- Base of an enclosure for the 120 V switchgear of a robot's lamps. A separate cover closes its top and long sides.
- Datum: middle of the underside; x right, y forward, z up.
- Supports: M4 studs from below at x = ±25, y = -145 and 125.
- Rail with four modules, 72 mm wide together and 84 mm long, up to 69 mm above the datum; the breaker's nose reaches 79. Rail centre y = 70, holes at x = ±26.
- Circuit board, 100 by 70 mm, long side along y, centred at y = -80. Holes 90 by 60 mm apart.
- Two 7 mm mains cords arrive from the front and need strain relief; four signal leads arrive from the left.
- All metal must be earthed, the cover too.
- Room: 120 by 380 by 100 mm.
- Indoors; 20 a year.

With the cover off, a fitter should reach the gear from both sides. So the base is a floor with two high ends and low sides, cut and folded from 1.5 mm 5052 and powder-coated.

- **Size:** 350 mm long, 87 mm wide over the sides. The ends rise 76 mm and leave a 4 mm slit to the cover at each side, too narrow for a finger; the sides rise only 20 mm.
- **Cover fixing:** three 5.4 mm holes in each side take pressed-in M4 nuts, since 1.5 mm sheet holds too little thread.
- **Mains:** two 20.3 mm holes in the front end, at x = ±20, z = 45, for M20 glands that grip the cords.
- **Signals:** a tab rises from the left side and carries a 20 mm grommet hole at z = 48. The leads stay in place when the cover lifts.
- **Floor:** 5 mm holes over the support studs, 4 mm holes for the rail's studs, 4.2 mm for the board's standoffs.
- **Earth:** one stud hole in the floor beside the glands, one in the rear end for the cover's wire. Powder coat insulates, so a 12 mm circle round each hole must be masked on the inside, to give the earth connections bare metal.

CAD program (FreeCAD, mm):

```python
"""Switch box."""

import math

import FreeCAD as App
import Part
from FreeCAD import Vector

IO_HOLES = [(x, y) for x in (-45, 45) for y in (-30, 30)]
INVERTER_AT = (10, -220)
BOX_AT = (30, -210)
BOX = (90, 350, 78)
BOX_T = 1.5
SADDLE_Y = (-135, 135)
SADDLE_STUD_X = [BOX_AT[0] - INVERTER_AT[0] + x for x in (-25, 25)]
DIN_Y, DIN_STUD_X, BOX_IO_Y = 70, (-26, 26), -80
BOX_COVER_SCREWS, BOX_COVER_SCREW_Z = (-150, 0, 150), 12
BOX_PORTS, BOX_PORT_Z, BOX_SIGNAL_PORT, SMALL_PORT_D = (-20, 20), 45, (-30, 48), 20
BOX_EARTH_Y = 138
BOX_END_EARTH = (13, 38)
X = Vector(1, 0, 0)
Y = Vector(0, 1, 0)
Z = Vector(0, 0, 1)


def channel(width, height, t, length):
    """A U of these outside sizes that stands on z = 0 and runs along y, centred."""
    x, r = width / 2, 2 * t
    c = x - r  # the bends' centres are at (-c, r) and (c, r)

    def point(px, pz):
        return Vector(px, -length / 2, pz)

    def line(a, b):
        return Part.LineSegment(point(*a), point(*b)).toShape()

    def bend(a, side, radius, b):
        d = radius * math.sqrt(0.5)
        return Part.Arc(point(*a), point(side * (c + d), r - d), point(*b)).toShape()

    outline = Part.Wire([
        line((-x, height), (-x, r)),
        bend((-x, r), -1, r, (-c, 0)),
        line((-c, 0), (c, 0)),
        bend((c, 0), 1, r, (x, r)),
        line((x, r), (x, height)),
        line((x, height), (x - t, height)),
        line((x - t, height), (x - t, r)),
        bend((x - t, r), 1, t, (c, t)),
        line((c, t), (-c, t)),
        bend((-c, t), -1, t, (t - x, r)),
        line((t - x, r), (t - x, height)),
        line((t - x, height), (-x, height)),
    ])
    return Part.Face(outline).extrude(Y * length)


def moved(points, by):
    return [(x + by[0], y + by[1]) for x, y in points]


BOX_STUDS = [(INVERTER_AT[0] + x, INVERTER_AT[1] + y) for x in SADDLE_STUD_X for y in SADDLE_Y]
CLINCH = {4: (5.4, 7.9, 2), 5: (6.4, 8.7, 2), 6: (8.7, 11, 4), 8: (10.5, 12.7, 5.5)}  # shank, body, height

t, (w, length, h) = BOX_T, BOX
sides = channel(w - 2 * t, 20, t, length - 4 * t - 2)
ends = channel(length, h - t - 0.5, t, w - 6 * t - 2).rotated(Vector(0, 0, 0), Z, 90)

# a tab for the signal leads' grommet
port_y, port_z = BOX_SIGNAL_PORT
tab_w, tab_h = SMALL_PORT_D + 24, 52
tab = Part.makeBox(t, tab_w, tab_h, Vector(t - w / 2, port_y - tab_w / 2, port_z - 8 - tab_h / 2))
tab = tab.makeFillet(4, [e for e in tab.Edges if e.BoundBox.YLength < 0.01 and e.BoundBox.ZLength < 0.01])
tab = tab.cut(Part.makeCylinder(SMALL_PORT_D / 2, 3 * t, Vector(-w / 2, port_y, port_z), X))

box = sides.multiFuse([ends, tab]).removeSplitter()

holes = [Part.makeCylinder(CLINCH[4][0] / 2, 2 * w, Vector(-w, y, BOX_COVER_SCREW_Z), X) for y in BOX_COVER_SCREWS]
for x in BOX_PORTS:  # for M20 glands
    holes.append(Part.makeCylinder(10.15, 3 * t, Vector(x, length / 2 - 2 * t, BOX_PORT_Z), Y))

floor_holes = [(x, y, 2.5) for x, y in moved(BOX_STUDS, (-BOX_AT[0], -BOX_AT[1]))]
floor_holes += [(x, DIN_Y, 2) for x in DIN_STUD_X]
floor_holes += [(y, BOX_IO_Y + x, 2.1) for x, y in IO_HOLES]
floor_holes.append((0, BOX_EARTH_Y, 2.5))
for x, y, radius in floor_holes:
    holes.append(Part.makeCylinder(radius, 3 * t, Vector(x, y, -t), Z))

holes.append(Part.makeCylinder(2.5, 3 * t, Vector(BOX_END_EARTH[0], -length / 2 - t, BOX_END_EARTH[1]), Y))

result = box.cut(holes)
Part.show(result)
```
